The upper shell of a robotic mower's hand-held control panel lies in sun and rain and takes thumb presses; 15,000 are needed a year. From the panel's centre on the joint with the lower shell, which is also the circuit board's top, it meets a 176 x 108 mm rim with 16 mm corners, 1 mm below, and between them a foam seal 3 mm wide that steps 1.6 mm inward at the middle of the +y edge, four 2.9 mm screws from below at (±70, ±36), and a display 8.5 mm high centred at x -20.5 with 86 x 65 mm to be seen through a 91.6 x 70.6 x 1 mm window. Seven 10 mm keys stand at (50, -20), (50, 2), (39, -9), (61, -9), (34, 22), (48, 22) and (62, 22), and two 3 mm rain-sensing pins, 12 mm long, with 3 x 1 mm O-rings, at (42, 37) and (54, 37).

The display's height sets the shell's: its roof begins at 8.5 mm and is 2.5 mm thick, so the outside is 11 mm up and the rain pins stand 1 mm proud, where rain can wet both. ASA is chosen for the sun.

The roof's underside is relieved by 0.4 mm over 92 x 78 mm about the display's centre. A flat roof would lie on the 91 x 77 mm display with no gap: a display 0.2 mm too high would take the screws' pull on its glass and keep the bosses off the board. Under the relief it still has 0.2 mm to spare. The window's ledge is left 1.1 mm thick.

The window lies flush in a recess 1 mm deep, on a ledge 3 mm wide for the glue. The key holes are 10.4 mm, 0.2 mm clear all round. Each pin passes a boss with a counterbore of 4.56 mm, open to the joint, which squeezes its O-ring by 22 percent. A square mouth could nip the ring, which is 5 mm across, as the shell goes on, so the counterbore opens to 5.1 mm at the joint, in a cone 0.4 mm deep. The shell can push the ring down onto the board, where its middle lies 0.5 mm up: a cone 0.8 mm deep would squeeze it there by only about 14 percent, while this one ends below the middle and keeps the full 22. So short a cone is steep, and is greased before the shell goes on; the pins' tops stay clean, to feel the rain.

The screws enter four bosses from below, so the face has no screw holes to leak. The bosses reach down to the board and clamp it.

The sides lean by 8 degrees and the upper edge is rounded by 4 mm, for the hand. The mould parts at the rim, and the gate sits on its outer edge, where the foam steps aside. There the rim is 1.2 mm wider, so the seal still has a land.

The part in build123d (millimetres):

```python
"""Console top."""

import math
from build123d import *

CUT = Mode.SUBTRACT
SIDES = (-1, 1)
PILOT = {2.2: 1.7, 2.9: 2.3, 3.5: 2.8, 4.2: 3.4, 4.8: 3.9}  # cored holes for thread-forming screws
PIN_SEAL = (3, 1)
SEAL_SQUEEZE = 0.22
PIN_MOUTH, PIN_LEAD = 5.1, 34  # the counterbore's mouth, wider than the O-ring, and the angle of its cone, which ends 0.4 above the board
CONSOLE_W = 176
CONSOLE_L = 108
CONSOLE_H = 11
CONSOLE_SCREWS, SCREEN_AT, SCREEN_W, SCREEN_L = (70, 36), (-20.5, 0), 86, 65  # the aperture, round a 4.2 inch active area of 84.8 x 63.6
WINDOW_LAP = 3
DISPLAY_ROOM = (92, 78, 0.4)  # width, length and depth of the roof's relief over the 91 x 77 display
KEYS = [(50, -20), (50, 2), (39, -9), (61, -9), (34, 22), (48, 22), (62, 22)]  # direction pad; mow, back, confirm
RAIN_PINS = [(42, 37), (54, 37)]
CONSOLE_SEAL = (3, 1.5)
GATE_BAY, GATE_PAD = (5, 1.6), 1.2  # half width and depth of the foam's step round the shells' gates, and how much wider their rims are there


def tan(angle):
    return math.tan(math.radians(angle))


def oblong(x0, x1, y0, y1, r=0):
    return [(x0, y0, r), (x1, y0, r), (x1, y1, r), (x0, y1, r)]


def contour(plan, inset=0, z=0):
    """A polygon with round corners, moved inward by inset."""
    spots = [Vector(p[0], p[1], z) for p in plan]
    way = math.copysign(1, sum(a.cross(b).Z for a, b in zip(spots, spots[1:] + spots[:1])))
    corners = []
    for k, p in enumerate(spots):
        a, b = (p - spots[k - 1]).normalized(), (spots[(k + 1) % len(spots)] - p).normalized()
        turn = math.atan2(a.cross(b).Z, a.dot(b))
        left = Vector(0, 0, 1).cross(a + b).normalized()
        p = p + left * (way * inset / math.cos(turn / 2))
        if len(plan[k]) < 3 or not plan[k][2]:
            corners.append([p])
            continue
        r = max(plan[k][2] - way * inset * math.copysign(1, turn), 0.3)
        leg = r * abs(math.tan(turn / 2))
        corners.append([p - a * leg, p + left * math.copysign(r / math.cos(turn / 2) - r, turn), p + b * leg])
    edges = []
    for c, d in zip(corners, corners[1:] + corners[:1]):
        edges += [Edge.make_three_point_arc(*c)] if len(c) > 1 else []
        edges.append(Edge.make_line(c[-1], d[0]))
    return Wire(edges)


def prism(plan, z0, z1, draft=1, inset=0):
    """The plan at z0, drawn to z1; it narrows on the way by the draft."""
    return Solid.make_loft([contour(plan, inset, z0), contour(plan, inset + abs(z1 - z0) * tan(draft), z1)], ruled=True)


def peg(at, d, z0, z1, draft=0.6):
    """A boss or a cored hole: diameter d at z0, narrowing toward z1."""
    h, seat = abs(z1 - z0), Plane((at[0], at[1], z0), x_dir=(1, 0, 0), z_dir=(0, 0, z1 - z0))
    return Solid.make_cone(d / 2, d / 2 - h * tan(draft), h, seat) if draft else Solid.make_cylinder(d / 2, h, seat)


def console_plan():
    return oblong(-CONSOLE_W / 2, CONSOLE_W / 2, -CONSOLE_L / 2, CONSOLE_L / 2, 16)


CONSOLE_WALL = 2.5
PIN_SEAL_Z = 1.8


def console_screws():
    return [(i * CONSOLE_SCREWS[0], j * CONSOLE_SCREWS[1]) for i in SIDES for j in SIDES]


def screen_plan():
    x, y = SCREEN_AT
    return oblong(x - SCREEN_W / 2, x + SCREEN_W / 2, y - SCREEN_L / 2, y + SCREEN_L / 2, 1)


def display_plan():
    """The relief that keeps the roof off the display."""
    (x, y), (w, l, _) = SCREEN_AT, DISPLAY_ROOM
    return oblong(x - w / 2, x + w / 2, y - l / 2, y + l / 2)


def gate_pad(z):
    """It widens a shell's rim inward, from the joint to the level z."""
    half = GATE_BAY[0] + 2 * CONSOLE_SEAL[0]
    return prism(oblong(-half, half, CONSOLE_L / 2 - CONSOLE_WALL - GATE_PAD, CONSOLE_L), 0, z, -1)


roof, (bore, cord) = CONSOLE_H - CONSOLE_WALL, PIN_SEAL
with BuildPart() as top:
    add(prism(console_plan(), 0, CONSOLE_H, 8))
    fillet(top.edges().group_by(Axis.Z)[-1], 4)
    room = prism(console_plan(), 0, roof, 8, CONSOLE_WALL)
    add(room.fillet(1.8, room.edges().group_by(Axis.Z)[-1]) - gate_pad(CONSOLE_H), mode=CUT)
    add([peg(p, 6.4, 0, roof + 1, -1) for p in console_screws()] + [peg(p, 7.4, 0, roof + 1, -1) for p in RAIN_PINS])
    add([prism(screen_plan(), CONSOLE_H - 1, CONSOLE_H, 0, -WINDOW_LAP), prism(screen_plan(), roof, CONSOLE_H, 0), prism(display_plan(), roof, roof + DISPLAY_ROOM[2]), *(peg(k, 10.4, roof, CONSOLE_H, 0) for k in KEYS)], mode=CUT)
    add([peg(p, PILOT[2.9], 0, roof + 0.4) for p in console_screws()] + [peg(p, bore + 0.2, 0, CONSOLE_H, 0) + peg(p, bore + 2 * cord * (1 - SEAL_SQUEEZE), 0, PIN_SEAL_Z, 0) + peg(p, PIN_MOUTH, 0, 1, PIN_LEAD) for p in RAIN_PINS], mode=CUT)

result = top.part
```
